A row of seven die springs carries half the load of a drive unit. They need something to stand on, welded between the side plates of the frame.

Datum is the middle of the row, at the springs' lower ends. The springs are 30 mm across and 48 mm apart, and each pushes down with up to 6.5 kN. They must not wander. The side plates' inner faces are 169 mm to either side. A guide block, 70 mm wide, will be welded to the part; its face is 22.5 mm from the row, centred 80 mm from the middle, and it spans from 48 mm below to 90 mm above the springs' ends. On the other side a motor, which slides for adjustment, comes to 24.5 mm from the row. The frame's lowest edge is 66 mm below the datum.

Each unit has two rows, so 400 are needed a year. Paint is the only protection.

This is a beam 338 mm long with seven loads. Taken as freely supported, the moment at the middle is 22.7 kN × 169 mm less the three springs on one side, about 2.0 kN·m. A flat bar of 45 × 40 mm has 37 mm of height left under a spring pocket, which gives 190 MPa. The welded ends bring that down, and S355 has room.

The 45 mm width puts the row in the middle and one side against the guide block's face, ready to weld. The other side keeps 2 mm to the motor at its closest.

Each spring stands in a pocket of 31 mm, 3 mm deep. That holds its foot in place and still lets it drop in by hand.

Bar stock in this size only needs sawing to length and seven milled pockets. The bar is symmetrical, so the same piece serves both rows.

The model, in build123d:

```python
"""Seat bar. Its top face is on z = 0, so the datum, at the springs' lower ends, is at z = -3."""

from build123d import *

FRAME_X = 169  # inner face of a side plate
SEAT_W = 45
SEAT_H = 40
SEAT_DEPTH = 3
SPRINGS, SPRING_STEP = 7, 48
SPRING_POCKET_D = 31
SPRING_XS = [SPRING_STEP * (i - SPRINGS // 2) for i in range(SPRINGS)]

with BuildPart() as bar:
    Box(2 * FRAME_X, SEAT_W, SEAT_H, align=(Align.CENTER, Align.CENTER, Align.MAX))
    with Locations(*[(x, 0) for x in SPRING_XS]):
        Hole(SPRING_POCKET_D / 2, SEAT_DEPTH)

result = bar.part
```
